We need a hold-down for the battery of an indoor reception robot, 100 a year. A dealer's technician takes it off through a rear hatch whenever the battery is changed, so it should come away quickly with one hand tool.

Take the top of the chassis plate as z = 0 and the battery's centre line as y = 0. The battery is 110 mm wide, weighs 2.5 kg and stands 26 mm above the plate. Two foam pads, 18 x 50 mm and 3 mm thick, lie on it end to end across its width, centred at y = ±27, and should be squeezed to 2 mm. The plate has two M4 threads at y = ±69.

The worst load is a 3 g jolt in the delivery van, which lifts the battery with 74 N.

A strip bent like a top hat does the job with one blank and four bends. It is 1.5 mm DC01, laser cut, bent and zinc plated.

Its inside height is 28 mm: the battery's 26 plus the squeezed pads' 2. Inside it is 114 mm wide, which leaves 2 mm on each side of the battery.

At 30 mm wide the strip covers the 18 mm pads. The jolt puts 37 N on each pad, 30 mm in from the side wall: 37 x 30 = 1,110 N mm on a section of 30 x 1.5²/6 = 11.3 mm³, so 99 MPa, below the steel's yield.

The brims lie flat on the plate and end 8 mm beyond the screws. They have one 4.5 mm hole each, so two screws free the battery.

The model, in FreeCAD:

```python
"""Battery strap, drawn upside down: its top lies on z = 0, and the faces of its brims that rest on the plate are at z = 29.5."""

import math
import FreeCAD as App
import Part
from FreeCAD import Vector

PLATE_Z, PLATE_T = 88, 8
PLATE_TOP = PLATE_Z + PLATE_T
BATTERY = (180, 110, 70)
BATTERY_LOW = 52
TRAY_T = 1.5
TRAY_SCREWS = (65, 69)
STRAP_W = 30
PAD_FITTED = 2
CLEAR = {2.2: 2.5, 2.9: 3.2, 3: 3.4, 4: 4.5, 5: 5.5, 6: 6.6}  # holes for screws
SIDES = (-1, 1)


def twin(*spots):
    """Each spot, and its mirror image across y = 0."""
    return [(x, s * y) for x, y in spots for s in SIDES]


def rounded(corners, x):
    """A closed wire of lines and arcs through square corners (y, z, radius), in the plane at x."""
    spots = [Vector(x, y, z) for y, z, r in corners]
    count, edges, stations = len(spots), [], []
    for k, spot in enumerate(spots):
        r = corners[k][2]
        come = (spot - spots[k - 1]).normalize()
        go = (spots[(k + 1) % count] - spot).normalize()
        middle = spot + (go - come) * (r * (1 - math.sqrt(0.5)))
        stations.append((spot - come * r, middle, spot + go * r))
    for k, (start, middle, end) in enumerate(stations):
        if corners[k][2] > 0:
            edges.append(Part.Arc(start, middle, end).toShape())
        edges.append(Part.LineSegment(end, stations[(k + 1) % count][0]).toShape())
    return Part.Wire(edges)


def holes(shape, top, spots, d, depth):
    """Holes in shape from z = top, down."""
    return shape.cut([Part.makeCylinder(d / 2, depth, Vector(x, y, top - depth)) for x, y in spots])


def hat(high, half):
    """A sheet bent like a top hat on z = 0, round the battery, with its brims at z = high."""
    side, brim = BATTERY[1] / 2 + PAD_FITTED + TRAY_T, TRAY_SCREWS[1] + 8
    inner = side - TRAY_T
    section = rounded([
        (brim, high - TRAY_T, 0),
        (side, high - TRAY_T, TRAY_T),
        (side, 0, 2 * TRAY_T),
        (-side, 0, 2 * TRAY_T),
        (-side, high - TRAY_T, TRAY_T),
        (-brim, high - TRAY_T, 0),
        (-brim, high, 0),
        (-inner, high, 2 * TRAY_T),
        (-inner, TRAY_T, TRAY_T),
        (inner, TRAY_T, TRAY_T),
        (inner, high, 2 * TRAY_T),
        (brim, high, 0),
    ], -half)
    return Part.Face(section).extrude(Vector(2 * half, 0, 0))


STRAP_H = BATTERY_LOW + BATTERY[2] + PAD_FITTED + TRAY_T - PLATE_TOP

part = hat(STRAP_H, STRAP_W / 2)
part = holes(part, STRAP_H, twin((0, TRAY_SCREWS[1])), CLEAR[4], TRAY_T)

result = part
Part.show(result)
```
